Design the underbody of a cat toy on two 26 mm wheels, filled from above. Datum is the middle of the wheel axis: x along it, y to the tail, z up. Gearmotors, 10 mm round and 8 over fore-and-aft flats, span x = ±3 to ±21.7. Their axles have a 6 mm flange up to ±23.8, then 4.6 mm journals, in 14.4 mm wheel hollows. A cell fills x -11.6 to 12.4, y 5.9 to 20.9, from z = -8.3 up, and sticks on double-sided foam tape under it, 15 x 9 mm and 0.5 mm thick, centred at (3.4, 13.4). The circuit board's underside is at z = 1.6, with 1.5 mm holes at (±5.8, 30.2). A 5 mm button works at y = 25.2; a USB-C socket, 8.94 x 3.2 mm, faces out at (-13.3, 24.8, 0). The cover meets it at z = 0, with screw bosses ending at (±10.5, -6.8, -2.4) and (0, 31.4, -3.4). A 2 mm thick lure clasp pulls rearward with 20 N at y = 43. The tail drags, 4° down. Yearly need: 100,000.

Everything drops in from above, so I make a tray in ABS, injection moulded and parted at z = 0. All ribs and posts draw straight up, with 0.7° of draft. The wall is 1.6 mm.

Half collars reach into the wheel hollows and form the lower halves of the journal bearings, 2 mm long with 0.2 mm of play. Saddles at x = ±5.5 hold the motors' flats with 0.1 mm of play and take their torque. Walls with lead-ins stand on three sides of the cell; toward x = 12.4 only the foam tape on its bed holds it. Two pegs locate the board.

The clasp's eye is moulded on, with a bar 1.6 mm thick and 2.6 mm high, rounded below. At 20 N over 4.8 mm it bends with about 24 MPa, which ABS carries.

Two runners, 6.6 mm apart, touch the floor about 34 mm behind the axis. Their fronts rise at about 14° to ride over mat edges. A 0.8 mm lip locates the cover, and screw wells are cored from below.

The part in CadQuery (millimetres):

```python
"""Lower shell."""

import math
import cadquery as cq

SIDES = (-1, 1)  # right and left: the toy runs toward -y
DRAFT = 0.7  # ribs, bosses and bores
SLOPE = math.tan(math.radians(DRAFT))
WIDTH = 64
WHEEL_R = 13
WHEEL_W = 14
WHEEL_X = WIDTH / 2 - WHEEL_W  # inner face
BODY_ROWS = [
    (0, 17.6, 11.4, 16, 11.4, 16, 0.5),
    (5, 17.4, 10.7, 7, 11.2, 15, 0.3),
    (11, 16.9, 9.9, 4.2, 10.9, 14, 0),
    (18, 15.9, 9.6, 2.9, 10.6, 11, 0),  # the belly, square round the cell
    (26, 13.7, 8.9, 2.5, 9.5, 3.4, 0),
    (34, 11.6, 7.3, 2.3, 8.1, 2.4, 0),
    (40, 10.3, 6.7, 2.2, 7.2, 2.2, 0),
]
DOME_Y = 29  # the tail rounds off from here
TAIL_Y = 39.6
LEAN = 0.03  # draft of the flanks
WALL = 1.6
LIP_H = 0.8
LIP_LAND = 0.55  # what the rebate leaves of the upper wall
LIP_PLAY = 0.12
PITCH = 4  # tail down, standing on its skids
PAST = 4  # rooms and notches run this far past the seam
DEEP = 11.5  # ribs and posts grow from this far below the seam
LEAD_IN = 0.3  # on seats, pockets and bores
SKID_X, SKID_Y = 3.3, 34  # they leave three quarters of the weight on the wheels and the button off the floor
SKID_H = 7
SKID_ROWS = [(0, -13, 3.2, 1.15), (3, -12, 3, 1.05), (4.5, -10.4, 2.7, 0.95), (5.5, -7, 2.2, 0.85), (6.2, -4.2, 1.5, 0.7), (6.7, -2.2, 0.8, 0.55), (SKID_H, -0.8, 0.1, 0.3)]
EYE_END = 57 - WHEEL_R
EYE_R = 3.2
EYE_BAR = 1.6
EYE_T = 2.6
MOTOR_D = 10
MOTOR_FLATS = 8
MOTOR_L = 18.7
END_BOSS_D = 3.9
MOTOR_X = 21.7  # the head's face
MOTOR_BACK = MOTOR_X - MOTOR_L
SEAT_PLAY = 0.1  # in the saddle round the can's back, which takes the torque
MOTOR_FLOAT = 0.3  # round the head and at both ends: more than the axle can move, so that a blow on a wheel passes the gear head by
SADDLE_X = 5.5
RIB = 1.1
COLLAR_R = 6.9  # a wheel that is bent aside lands on it with its rim, after 0.3
COLLAR_X, COLLAR_END_R, COLLAR_CONE = 25.9, 4.7, 2.3
BEARING_L = 2
JOURNAL_D, JOURNAL_PLAY = 4.6, 0.2
THRUST_ROOM_R = 4.2
FRONT_SCREWS = [(side * 10.5, -6.8, -2.4) for side in SIDES]
REAR_SCREW = (0, 31.4, -3.4)
SCREWS = [*FRONT_SCREWS, REAR_SCREW]
WELL_D, WELL_FLOOR, SCREW_CLEAR_D = 3.6, 1.2, 1.9
USB_H = 3.2
USB_L = 6.8
PORT_W, PORT_H = 9.3, 3.6
PORT_X, PORT_Y = -13.3, 24.8  # middle of the socket's mouth
PORT_SLANT = 16  # of the flank there
PORT_BEVEL = 0.6
BACKSTOP = (-1, 3.5)  # the ends of the wall behind the socket, from its middle: clear of the cell's sealed end
PLUG_W, PLUG_GAP = 12.6, 0.4  # the flank is dished for the body of a plug, which latches 0.45 before the mouth at most
PORT = cq.Location((PORT_X, PORT_Y, 0), (0, 0, 1), 90 - PORT_SLANT)  # y points out of the mouth
SOCKET = PORT * cq.Location((0, -USB_L / 2, 0))  # middle of its shell
BOARD_T = 0.8
BOARD_Z = USB_H / 2  # the socket hangs under it, on the seam
BOARD_TOP = BOARD_Z + BOARD_T
PEGS = [(side * 5.8, 30.2) for side in SIDES]
PEG_D = 1.3
POST_D = 2.8
BUTTON_Y = 25.2
SWITCH_H = 7.5
BUTTON_D = 5
FLANGE_D, FLANGE_T = 6.6, 1
BUTTON_PLAY = 0.2
BUTTON_FREE = 0.5  # before it meets the stem, so that no stack of tolerances holds the switch down
BUTTON_SEAT = BOARD_Z - SWITCH_H - BUTTON_FREE - FLANGE_T
CELL_T, CELL_W, CELL_L = 8.5, 15, 18
GUARD_T, GUARD_L = 3.4, 6  # its sealed end, as wide as the cell, and the protection board under tape
GUARD_Z = 1.6  # over the cell's underside
CELL_PLAY = 0.5  # to the pocket's walls at their foot
CELL_SWELL = 1.4  # free under the board, which is bare and flat there: 0.3 of tolerance, and 10% of swelling
CELL_AT = cq.Vector(3.4, 13.4, BOARD_Z - CELL_SWELL - CELL_T)  # middle of its underside
GUARD_END, GUARD_TOP = CELL_AT.x - CELL_L / 2 - GUARD_L, CELL_AT.z + GUARD_Z + GUARD_T
CELL_STOP_Y = 17.5  # a rib from the flank stands before the sealed end
PAD_W = 9
PAD_L = 15
PAD_T = 0.5
POCKET_WALL = 1


def body_row(y):
    """The sizes of BODY_ROWS at y, on smooth curves that leave the barrel level, and rounded off at the tail."""
    def rate(k, i):
        before, after = BODY_ROWS[max(k - 1, 0)], BODY_ROWS[min(k + 1, len(BODY_ROWS) - 1)]
        return (after[i] - before[i]) / (after[0] - before[0]) if k and BODY_ROWS[k][i] else 0

    k = max(sum(row[0] <= y for row in BODY_ROWS) - 1, 0)
    a, b = BODY_ROWS[k], BODY_ROWS[k + 1]
    step = b[0] - a[0]
    t = max(y - a[0], 0) / step
    half, belly, belly_n, waist = (
        (1 - t) ** 2 * ((1 + 2 * t) * a[i] + t * step * rate(k, i)) + t * t * ((3 - 2 * t) * b[i] + (t - 1) * step * rate(k + 1, i)) for i in (1, 4, 5, 6))
    dome = math.sqrt(1 - (max(y - DOME_Y, 0) / (TAIL_Y - DOME_Y)) ** 2)
    return half * dome, belly * dome, belly_n, waist


def arch(y, inset):
    """The section at y below the seam, inset from the skin."""
    near = [(body_row(y + inset * math.sin(t)), inset * math.cos(t)) for t in map(math.radians, range(90))]
    half = min(row[0] - under for row, under in near)
    high = min(row[1] - under for row, under in near)
    _, _, fullness, waist = body_row(y)
    poles = []
    for turn in map(math.radians, (0, 4, 15, 30, 45, 60, 75, 86)):
        wide, rise = math.cos(turn) ** (2 / fullness), math.sin(turn) ** (2 / fullness)
        poles.append(cq.Vector(wide * (half - LEAN * high * rise), y, -rise * (high - waist * (1 - wide ** 2))))
    poles += [cq.Vector(0, y, waist - high), *[cq.Vector(-p.x, p.y, p.z) for p in reversed(poles)]]
    # The knots of the uniform cubic B-spline with these poles
    knots = [
        poles[0],
        (poles[1] * 3 + poles[2] * 7 + poles[3] * 2) * (1 / 12),
        *[(a + b * 4 + c) * (1 / 6) for a, b, c in zip(poles[2:-4], poles[3:-3], poles[4:-2])],
        (poles[-2] * 3 + poles[-3] * 7 + poles[-4] * 2) * (1 / 12),
        poles[-1],
    ]
    curve = cq.Edge.makeSpline(
        knots,
        tangents=[(poles[1] - poles[0]) * 3, (poles[-1] - poles[-2]) * 3],
        parameters=[float(k) for k in range(len(knots))],
        scale=False,
    )
    return cq.Wire.assembleEdges([curve, cq.Edge.makeLine(poles[-1], poles[0])])


def half_body(inset=0.0):
    """The body below the seam: a barrel round the axle that flows into the tail."""
    stations = [DOME_Y * k / 14 for k in range(14)] + [DOME_Y + (TAIL_Y - inset - DOME_Y) * math.sin(math.radians(turn)) for turn in range(0, 85, 12)]
    sections = [arch(y, inset) for y in stations]
    barrel = cq.Solid.revolve(cq.Face.makeFromWires(sections[0]), 90, cq.Vector(0, 0, 0), cq.Vector(-1, 0, 0))
    return cq.Workplane(obj=cq.Solid.makeLoft(sections)).union(cq.Workplane(obj=barrel))


def on_seam(body, high):
    """The seam face of a body, extruded upward."""
    seam = max(body.faces(">Z").vals(), key=lambda face: face.Area())
    return cq.Workplane(obj=cq.Solid.extrudeLinear(seam, cq.Vector(0, 0, high)))


def room(share=1.0):
    """The hollow of the shell inside that share of its wall, carried on past the seam."""
    body = half_body(share * WALL)
    return body.union(on_seam(body, PAST))


def blade(root, rows):
    """A fin of elliptic sections that stands on the plane root."""
    sections = [
        cq.Workplane(root).workplane(offset=high).moveTo((front + rear) / 2, 0).ellipse((rear - front) / 2, half).val()
        for high, front, rear, half in rows
    ]
    return cq.Workplane(obj=cq.Solid.makeLoft(sections))


def collars():
    """Half collars that reach round the gear heads into the wheels, and end in the axles' bearings."""
    root = BODY_ROWS[0][1] - 0.5
    profile = (
        cq.Sketch()
        .polygon([(root, 0), (COLLAR_X, 0), (COLLAR_X - COLLAR_END_R * SLOPE, COLLAR_END_R),
                  (COLLAR_X - COLLAR_CONE, COLLAR_R - 0.15), (root, COLLAR_R), (root, 0)])
        .vertices(">>Y[-2]")
        .fillet(1)
    )
    return cq.Workplane().placeSketch(profile).revolve(180, (0, 0, 0), (-1, 0, 0)).mirror("YZ", union=True)


def plug_dish():
    half, deep = PLUG_W / 2, 6
    grow = deep * SLOPE
    foot, top = half + (math.sqrt(10) - 3) * grow, half + 3 + (math.sqrt(10) + 3) * grow  # the ends slant 1 in 3
    return (
        cq.Workplane(cq.Plane(PORT))
        .polyline([(-half, PLUG_GAP), (half, PLUG_GAP), (half + 3, PLUG_GAP + 1), (-half - 3, PLUG_GAP + 1)])
        .close()
        .workplane(offset=-deep)
        .polyline([(-foot, PLUG_GAP - grow), (foot, PLUG_GAP - grow), (top, PLUG_GAP + 1 + grow), (-top, PLUG_GAP + 1 + grow)])
        .close()
        .loft(ruled=True)
    )


def lip_break(play=0.0):
    """The lip stops on either side of the dish."""
    return cq.Workplane(cq.Plane(PORT)).workplane(offset=-1).box(PLUG_W + 3 + 2 * play, 6, 4, centered=(True, True, False))


def lower_skin():
    pitch = math.radians(PITCH)
    floor = cq.Plane((0, 0, 0), (1, 0, 0), (0, -math.sin(pitch), math.cos(pitch)))  # through the axle
    eye_y = EYE_END - 1.5 * EYE_R
    eye = (
        cq.Workplane()
        .moveTo(0, eye_y)
        .slot2D(3 * EYE_R, 2 * EYE_R, 90)
        .moveTo(0, eye_y)
        .slot2D(3 * EYE_R - 2 * EYE_BAR, 2 * (EYE_R - EYE_BAR), 90)
        .extrude(-EYE_T)
        .faces("<Z")
        .edges()
        .fillet(0.7)
    )
    skin = half_body()
    for way in SIDES:
        foot = floor.toWorldCoords((way * SKID_X, SKID_Y, SKID_H - WHEEL_R))
        skin = skin.union(blade(cq.Plane(foot, floor.yDir, floor.zDir * -1), SKID_ROWS))
    return skin.union(collars()).union(eye).cut(plug_dish())


def rib(xs, ys, tip, lead=0.0):
    """A drafted rib, with the size xs by ys at its tip, which may have a lead-in."""
    high = DEEP + tip
    wall = (
        cq.Workplane(origin=(sum(xs) / 2, sum(ys) / 2, -DEEP))
        .rect(abs(xs[1] - xs[0]) + 2 * high * SLOPE, abs(ys[1] - ys[0]) + 2 * high * SLOPE)
        .extrude(high, taper=DRAFT)
    )
    return wall.faces(">Z").edges().chamfer(lead) if lead else wall


def post(x, y, root, tip, d):
    """A drafted round post or core pin from the height root up to the height tip, where it is d across."""
    high = tip - root
    return cq.Workplane(obj=cq.Solid.makeCone(d / 2 + high * SLOPE, d / 2, high, cq.Vector(x, y, root), cq.Vector(0, 0, 1)))


def across(at, thick=RIB):
    return at - thick / 2, at + thick / 2


def motor_seats(play=MOTOR_FLOAT, mouth=0.0):
    """The room of both gearmotors, with a lead-in at that height from the seam, and the bearings of their axles."""
    r, flat, face = MOTOR_D / 2 + play, MOTOR_FLATS / 2 + play, MOTOR_X + play
    bore, thrust = (JOURNAL_D + JOURNAL_PLAY) / 2, COLLAR_X - BEARING_L
    flank = [(flat, r + 1), (flat + r * SLOPE, mouth + 2 * LEAD_IN), (flat + r * SLOPE + LEAD_IN, mouth), (flat + r * SLOPE + LEAD_IN, -r - 1)]
    flats = (
        cq.Workplane("YZ")
        .polyline([(y, -z) for y, z in flank] + [(-y, -z) for y, z in reversed(flank)])
        .close()
        .extrude(COLLAR_X)
    )
    bearing = (
        cq.Workplane()
        .polyline([(MOTOR_X, 0), (COLLAR_X + 1, 0), (COLLAR_X + 1, bore), (thrust + LEAD_IN, bore), (thrust, bore + LEAD_IN),
                   (thrust - THRUST_ROOM_R * SLOPE, THRUST_ROOM_R), (MOTOR_X, THRUST_ROOM_R)])
        .close()
        .revolve(360, (0, 0, 0), (1, 0, 0))
    )
    return (
        cq.Workplane()
        .polyline([(MOTOR_BACK + 1, 0), (face + r * SLOPE, 0), (face, r), (MOTOR_BACK + 1, r)])
        .close()
        .revolve(360, (0, 0, 0), (1, 0, 0))
        .intersect(flats)
        .union(bearing)
        .mirror("YZ", union=True)
    )


def openings():
    """Half of the bevelled charging port."""
    sections = [
        cq.Sketch()
        .rect(PORT_W + 2 * wider, 2 * PAST + 2 * wider)
        .vertices()
        .fillet(1.4 + wider)
        .moved(cq.Location((0, PORT_H / 2 - PAST, out)))
        for out, wider in ((-2.2, 0), (PLUG_GAP - PORT_BEVEL, 0), (PLUG_GAP + PORT_BEVEL, 2 * PORT_BEVEL))
    ]
    mouth = cq.Plane(PORT * cq.Location((0, 0, 0), (1, 0, 0), -90))
    return cq.Workplane(mouth).placeSketch(*sections).loft(ruled=True)


def lower_ribs():
    well_r = WELL_D / 2 + 0.9
    front, rear = (CELL_AT.y + way * (CELL_W / 2 + CELL_PLAY + (BOARD_Z - CELL_AT.z) * SLOPE) for way in SIDES)
    saddle_top, stop = -0.4, MOTOR_BACK - MOTOR_FLOAT
    ribs = rib((-stop, stop), across(0), -END_BOSS_D / 2 - 0.4, LEAD_IN)  # stop between the motors
    for way in SIDES:
        ribs = ribs.union(rib(across(way * SADDLE_X), (-DEEP, front - POCKET_WALL / 2), saddle_top))
    for x, y, joint in SCREWS:
        ribs = ribs.union(post(x, y, -DEEP, joint, 2 * well_r))
    for x, y, joint in FRONT_SCREWS:
        ribs = ribs.union(rib(across(x, 2 * well_r - 1.2), (-DEEP, y), joint))
    for x, y in PEGS:
        ribs = ribs.union(post(x, y, -DEEP, BOARD_Z, POST_D))
        ribs = ribs.union(post(x, y, BOARD_Z, BOARD_TOP - 0.15, PEG_D).faces(">Z").edges().chamfer(0.2))
    ribs = ribs.union(post(0, BUTTON_Y, -DEEP, BUTTON_SEAT, FLANGE_D + 0.8))
    ribs = ribs.cut(motor_seats(SEAT_PLAY, -saddle_top))
    # The cell's pocket: a bed, a wall toward the motors that also carries the board, walls on either side of the button, a stop at its end, and a wall behind the socket
    ribs = ribs.union(rib(across(CELL_AT.x, PAD_L + 1), across(CELL_AT.y, PAD_W + 0.4), CELL_AT.z - PAD_T))
    ribs = ribs.union(rib(across(0, CELL_L + GUARD_L), (front - POCKET_WALL, front), BOARD_Z, LEAD_IN))
    for xs in ((-6.4, -2.6), (2.6, 10)):
        ribs = ribs.union(rib(xs, (rear, rear + RIB), -2.2, LEAD_IN))
    ribs = ribs.union(rib((-WHEEL_X, GUARD_END - CELL_PLAY), across(CELL_STOP_Y), GUARD_TOP, LEAD_IN))
    backstop = rib(BACKSTOP, across(-USB_L / 2 - 0.6, POCKET_WALL), BOARD_Z - 0.3, LEAD_IN)
    ribs = ribs.union(cq.Workplane(obj=backstop.val().moved(SOCKET)))
    return ribs.intersect(room(0.5))


hollow = room()
tongue = on_seam(half_body(LIP_LAND + LIP_PLAY), LIP_H).cut(hollow).cut(lip_break(0.2))

shell = (
    lower_skin()
    .cut(hollow)
    .union(tongue)
    .cut(motor_seats())
    .cut(openings())
    .union(lower_ribs())
)

# The screw wells and the button's hole, cored from outside
shell = shell.cut(post(0, BUTTON_Y, -DEEP, BUTTON_SEAT, BUTTON_D + 2 * BUTTON_PLAY))
for x, y, joint in SCREWS:
    well = post(x, y, -DEEP, joint - WELL_FLOOR, WELL_D)
    shell = shell.cut(well.union(post(x, y, joint - WELL_FLOOR, joint, SCREW_CLEAR_D)))

result = shell
```
